- Ties the tops of two guide posts to a machine's cabinet, so that a needle head sliding on them runs true.
- Datum: the cabinet's front face, middle of the station, top edge of the back plate; Y to the rear, Z up.
- Posts: 12 across, at X ±102, Y -45. Their ends reach Z 4 and are tapped M6.
- Back plate: 10 thick against the cabinet. M5 screws come up through it at X ±110, Y -5, and reach Z 8.
- The raised head stops 3 below Z 0. Its fittings rise past this part in front of Y -76.
- Dosing knobs hang over it from Z 42 up, and screw heads need 8 of that.
- Load: about 30 N fore and aft and 35 N sideways, from a blocked outer needle.
- Wiped daily, splashed with salt buffer. 60 a year.

With under 50 N to carry, this plate is sized by its joints. I mill it from 6061 and anodise it.

The posts stand in sockets 12.03 across and 4 deep, which fix their spacing. An M6 screw through a 6.6 hole pulls each one onto its socket's floor. At the rear edge, two M5 threads 9.5 deep take the back plate's screws. With their core holes they go nearly 12 up, so a thickness of 16 keeps about 4 of solid metal above them and the top face closed to spills.

The plate is 254 wide and 63 deep. That leaves 12 in front of each socket and stays 13 behind the head's rising fittings. The underside is flat, as the head stops only 3 below it. The front corners are clipped 5, because hands work there. The rear edge is 254 wide like the rest, with its corners clipped 1.5. It has no ears with spare M5 holes: nothing would bolt to them, and their empty threads would hold salt buffer where a cloth can't reach.

The part in CadQuery (millimetres):

```python
"""Top bracket."""

import cadquery as cq

PITCH = {3: 0.5, 4: 0.7, 5: 0.8, 6: 1}  # ISO 261 coarse threads
CLEAR = {3: 3.4, 4: 4.5, 5: 5.5, 6: 6.6}  # ISO 273 medium clearance holes
EDGE = 0.5  # edge breaks and lead-ins
SLIP = 0.03
CLIP = 1.5
POST_D = 12
POST_Y = -45
POSTS = [(s * 102, POST_Y) for s in (-1, 1)]
BAR_L = 254
BRACKET_D, BRACKET_T, BRACKET_CLIP, BRACKET_SOCKET, BRACKET_TAP = 63, 16, 5, 4, 9.5
BACK_T = 10
BACK_SCREWS = (-110, 110)

UNDERSIDE = cq.Workplane(cq.Plane(origin=(0, 0, 0), xDir=(-1, 0, 0), normal=(0, 0, -1)))


def core_depth(d, depth):
    """A blind thread's core hole goes three pitches deeper than the thread."""
    return depth + 3 * PITCH[d]


def tapped_holes(part, points, d, depth):
    part = part.copyWorkplane(UNDERSIDE).pushPoints(points).hole(d, depth)
    return (
        part.copyWorkplane(UNDERSIDE)
        .pushPoints(points)
        .hole(d - PITCH[d], core_depth(d, depth))
    )


def seat_holes(part, points, d, depth=None, lead=EDGE):
    return (
        part.copyWorkplane(UNDERSIDE)
        .pushPoints(points)
        .cskHole(d, d + 2 * lead, 90, depth)
    )


def break_rims(part, size=EDGE):
    """Chamfers the outlines of a plate's top and bottom faces."""
    return part.faces("<Z or >Z").edges().chamfer(size)


bracket = (
    cq.Workplane("XY")
    .center(0, -BRACKET_D / 2)
    .rect(BAR_L, BRACKET_D)
    .extrude(BRACKET_T)
    .edges("|Z and <Y")
    .chamfer(BRACKET_CLIP)
    .edges("|Z and >Y")
    .chamfer(CLIP)
)
bracket = break_rims(bracket)
bracket = seat_holes(bracket, POSTS, POST_D + SLIP, BRACKET_SOCKET)
bracket = bracket.copyWorkplane(UNDERSIDE).pushPoints(POSTS).hole(CLEAR[6])
bracket = tapped_holes(bracket, [(x, -BACK_T / 2) for x in BACK_SCREWS], 5, BRACKET_TAP)

result = bracket
```
